Dry toppings such as crushed nuts must fall into a cup in measured amounts. The housing leads them from a hopper to the outlet, round an auger 30 mm in diameter. Measure from the cup's centre line and the shelf's top: the shelf begins 50 mm behind the line, and the auger's axis runs straight back 28 mm above the shelf, to a drive whose wall stands 208 mm behind the line. The auger has a 10 mm journal at its front end, from 11 to 21 mm ahead of the line, and a plain 30 mm collar from 170 to 185 mm behind it. The hopper, 54 × 110 mm with 6 mm corners, stands centred 110 mm back. Three housings sit side by side at 65 mm pitch. Attendants remove them for washing, without tools. Yearly need: 600.

One block of acetal serves as trough, hopper seat and bearing, since it is safe with food and lets the auger turn without grease. It is sawn from bar, then pocketed and bored; 600 a year in one simple shape don't need a mould.

The block is 60 mm wide, which leaves 5 mm to its neighbour. The 30.5 mm bore gives the auger 0.25 mm all round and carries its collar; a 10.2 mm bore carries the journal. A cone at the rear leads the auger in when the housing is pushed on from the front. The hopper sits 16 mm deep, and a slot 28 mm wide below it opens onto the auger. The outlet is 25 mm wide. Two thumb screws from under the shelf hold the housing, and a third keeps the hopper.

The model, in build123d:

```python
"""Auger housing."""

import math
from functools import cache
from build123d import *

UP = (0, 0, 1)
DOWN = (0, 0, -1)
BACK = (0, 1, 0)
RIGHT = (1, 0, 0)
BOTH = (-1, 1)


def spaced(middle, pitch, count):
    return [middle + (k - (count - 1) / 2) * pitch for k in range(count)]


SHELF_Z = 990
SHELF_T = 2
SHELF_TOP = SHELF_Z + SHELF_T
CUP_Y = 110
TOPPING_X = spaced(-150, 65, 3)
TROUGH_HALF, TROUGH_Y, TROUGH_HIGH, AUGER_Z, AUGER_LEAD_IN = 30, (-22, 185), 66, 28, (2, 3.5)
AUGER_D = 30
AUGER_FLIGHT = (-11, 158)
HOPPER, HOPPER_Y, HOPPER_SEAT, OUTLET_D = (54, 110, 2, 220), 110, 16, 25  # holds 1.1 litres
CUT = Mode.SUBTRACT
HANGING = (Align.CENTER, Align.CENTER, Align.MAX)


def at(x, y, z, axis=UP, across=None):
    """A place whose z points along axis, and whose x along across."""
    return Location(Plane((x, y, z), x_dir=across or (BACK if axis[0] else RIGHT), z_dir=axis))


def seen_from(datum, places):
    return [datum.inverse() * p for p in places]


def outline(corners):
    """A face through corners (u, v), or (u, v, radius) where they are rounded."""
    edges, ends = [], []
    for a, b, c in zip([corners[-1], *corners], corners, [*corners[1:], corners[0]]):
        p = Vector(*b[:2])
        if len(b) < 3 or not b[2]:
            ends.append((p, p))
            continue
        u, v = (Vector(*a[:2]) - p).normalized(), (Vector(*c[:2]) - p).normalized()
        half = math.acos(u.dot(v)) / 2
        ends.append((p + u * (b[2] / math.tan(half)), p + v * (b[2] / math.tan(half))))
        edges.append(Edge.make_three_point_arc(ends[-1][0], p + (u + v).normalized() * (b[2] / math.sin(half) - b[2]), ends[-1][1]))
    edges += [Edge.make_line(a[1], b[0]) for a, b in zip(ends, [*ends[1:], ends[0]]) if (a[1] - b[0]).length > 1e-6]
    return Face(Wire(edges))


def rounded(u0, u1, v0, v1, r=0, inset=0):
    r = max(r - inset, 0)
    return outline([(u0 + inset, v0 + inset, r), (u1 - inset, v0 + inset, r), (u1 - inset, v1 - inset, r), (u0 + inset, v1 - inset, r)])


def disc(u, v, d):
    return Face(Wire.make_circle(d / 2, Plane((u, v, 0))))


def prism(faces, axis, start, end, mode=Mode.ADD):
    """Extrudes a section from start to end along "x" (drawn in y, z), "y" (drawn in x, z) or "z" (drawn in x, y)."""
    plane, way = {"x": (Plane.YZ.offset(start), RIGHT), "y": (Plane.XZ.offset(-start), BACK), "z": (Plane.XY.offset(start), UP)}[axis]
    extrude([plane * f for f in (faces if isinstance(faces, list) else [faces])], amount=end - start, dir=way, mode=mode)


def block(x0, x1, y0, y1, z0, z1, mode=Mode.ADD):
    prism(rounded(x0, x1, y0, y1), "z", z0, z1, mode)


def bores(places, d, depth):
    """Holes that go into the work from each place, as a screw's shank does."""
    with Locations(*places):
        Cylinder(d / 2, depth, align=HANGING, mode=CUT)


TOPPINGS = [Pos(x, CUP_Y, SHELF_TOP) for x in TOPPING_X]
THUMB_SCREWS = [p * at(s * 22, 118 - s * 42, -SHELF_T, DOWN) for p in TOPPINGS for s in BOTH]
HOPPER_SCREWS = [p * at(0, TROUGH_Y[1], TROUGH_HIGH - HOPPER_SEAT / 2, BACK) for p in TOPPINGS]  # the tip stands in a hole of the hopper


def hopper_section(inset):
    return rounded(-HOPPER[0] / 2, HOPPER[0] / 2, *spaced(HOPPER_Y, HOPPER[1], 2), 6, inset)


@cache
def make_auger_housing():
    with BuildPart() as housing:
        block(-TROUGH_HALF, TROUGH_HALF, *TROUGH_Y, 0, TROUGH_HIGH)
        prism(disc(0, AUGER_Z, AUGER_D + 0.5), "y", AUGER_FLIGHT[0] - 1, TROUGH_Y[1], CUT)
        prism(disc(0, AUGER_Z, 10.2), "y", TROUGH_Y[0], 0, CUT)
        with Locations(at(0, TROUGH_Y[1], AUGER_Z, BACK)):
            Cone(AUGER_D / 2 + 0.25, AUGER_D / 2 + 0.25 + AUGER_LEAD_IN[0], AUGER_LEAD_IN[1], align=HANGING, mode=CUT)
        prism(hopper_section(-0.15), "z", TROUGH_HIGH - HOPPER_SEAT, TROUGH_HIGH, CUT)
        prism(rounded(-14, 14, *spaced(HOPPER_Y, HOPPER[1] - 2 * HOPPER[2], 2), 7), "z", AUGER_Z, TROUGH_HIGH, CUT)
        bores([at(0, 2, 0, DOWN)], OUTLET_D, AUGER_Z - 6)
        bores(seen_from(TOPPINGS[0], THUMB_SCREWS[:2]), 5, 18)
        bores(seen_from(TOPPINGS[0], HOPPER_SCREWS[:1]), 5, 25)
    return housing.part


result = make_auger_housing()
```
